- Closes the battery bay in the belly of a 54 g toy quadcopter. It's opened at every charge, and only with a screwdriver.
- Datum: belly underside z = 0, up positive; x from the centre plane; y toward the tail.
- Recess: 22.4 mm wide, y −21.1 to 25.3, 1.2 deep, corners 1.3. A round lobe of radius 2.6 surrounds (0, 27.2).
- Front edge: two notches 5.4 wide at x ±5 open the recess to y −21.8. Beyond them are ledges with tops at z 1.2, then a wall at y −23.7. The way in to the ledges, through the bay's front wall, is open up to z 2.8.
- M2 insert at (0, 27.2), starting at z 5. Its screw is 8 long, threaded on the last 3, with a 1.4 waist and a 4 mm head. It must not get lost.
- The cell (8.5 g, 20 x 32 mm) lies on the door and warms in use. A 0.8 m drop stopped in 4 mm makes it push with 17 N.
- The floor is 6.3 below the belly.
- 100,000 a year.

The door is held only at its ends, so the cell's 17 N bends it over about 49 mm. A plain 1.2 mm ABS plate would bow about 5 mm and gape. Two outside ribs, 1.2 wide and 2.2 deep, cut that to about 0.9 mm, with 21 MPa at their edges. They leave 4.1 mm to the floor.

Two tongues, 5 mm wide, reach 1.35 mm over the front ledges. Their undersides rise toward the tip, so the door can tilt in. At the tail an ear takes the screw through a 1.7 mm hole. The 2 mm thread is driven through once, and the screw then hangs by its waist.

The outline is 0.15 mm inside the recess all round. Nine slots, 7 x 1.4 mm, let the cell's heat out. I injection mould it, parting on the inner face, with the core standing up through the slots. Nothing needs a slide.

The part in FreeCAD (millimetres):

```python
"""Battery door. Two tongues hook into the belly in front; a screw keeps it shut against a child's fingers. The screw is driven through the narrow hole once, and then hangs in it by its waist."""

import math

import FreeCAD as App
import Part
from FreeCAD import Vector

DRAFT = 1.5
BAY_HALF, BAY_SPAN, DOOR_LAP = 10.7, (-20.6, 24.8), 0.5
DOOR_SCREW, DOOR_EAR, DOOR_COLLAR = 27.2, 2.6, 1.7
DOOR_T = 1.2
TONGUE_X, TONGUE_W, DOOR_RIB_X, DOOR_RIB = 5, 5, 8.6, (1.2, 2.2)
CELL_Y = -1.8


def slot(x, y, z, length, width):
    """Wire of a slot along y, centred on x, y; length is overall."""
    r = width / 2
    low, high = y - length / 2 + r, y + length / 2 - r
    a, b = Vector(x + r, low, z), Vector(x + r, high, z)
    c, d = Vector(x - r, high, z), Vector(x - r, low, z)
    return Part.Wire([
        Part.LineSegment(a, b).toShape(),
        Part.Arc(b, Vector(x, high + r, z), c).toShape(),
        Part.LineSegment(c, d).toShape(),
        Part.Arc(d, Vector(x, low - r, z), a).toShape(),
    ])


def door_outline(grow=0.0):
    half = BAY_HALF + DOOR_LAP + grow
    low = BAY_SPAN[0] - DOOR_LAP - grow
    high = BAY_SPAN[1] + DOOR_LAP + grow
    plate = Part.makeBox(2 * half, high - low, DOOR_T, Vector(-half, low, 0))
    corners = [e for e in plate.Edges if e.BoundBox.ZLength > DOOR_T / 2]
    plate = plate.makeFillet(1.3 + grow, corners)
    width = 2 * (DOOR_EAR + grow)
    ear = slot(0, DOOR_SCREW - DOOR_EAR, 0, 2 * DOOR_EAR + width, width)  # ear for the screw
    return plate.fuse(Part.Face(ear).extrude(Vector(0, 0, DOOR_T))).removeSplitter()


edge = BAY_SPAN[0] - DOOR_LAP + 0.15
door = door_outline(-0.15)

added = []
for x in (-TONGUE_X, TONGUE_X):
    points = [(edge, 0.5), (edge + 1.3, 0.5), (edge + 1.2, 2 * DOOR_T), (edge - 2.2, 2 * DOOR_T), (edge - 2.2, DOOR_T + 0.3), (edge - 1.7, DOOR_T), (edge, DOOR_T)]
    profile = Part.makePolygon([Vector(x - TONGUE_W / 2, y, z) for y, z in points + points[:1]])
    added.append(Part.Face(profile).extrude(Vector(TONGUE_W, 0, 0)))

# ribs carry the cell in a hard landing
rib_y, rib_length = sum(BAY_SPAN) / 2, BAY_SPAN[1] - BAY_SPAN[0]
inset = 2 * DOOR_RIB[1] * math.tan(math.radians(DRAFT))
for side in (1, -1):
    root = slot(side * DOOR_RIB_X, rib_y, 0, rib_length, DOOR_RIB[0])
    tip = slot(side * DOOR_RIB_X, rib_y, -DOOR_RIB[1], rib_length - inset, DOOR_RIB[0] - inset)
    added.append(Part.makeLoft([root, tip], True, True))
door = door.multiFuse(added).removeSplitter()

holes = [Part.makeCylinder(DOOR_COLLAR / 2, DOOR_T, Vector(0, DOOR_SCREW, 0))]
for x in (-4.5, 0, 4.5):
    for y in (-10, 0, 10):
        vent = slot(x, CELL_Y + y, 0, 7, 1.4)  # vents
        holes.append(Part.Face(vent).extrude(Vector(0, 0, DOOR_T)))
door = door.cut(holes)

result = door
Part.show(result)
```
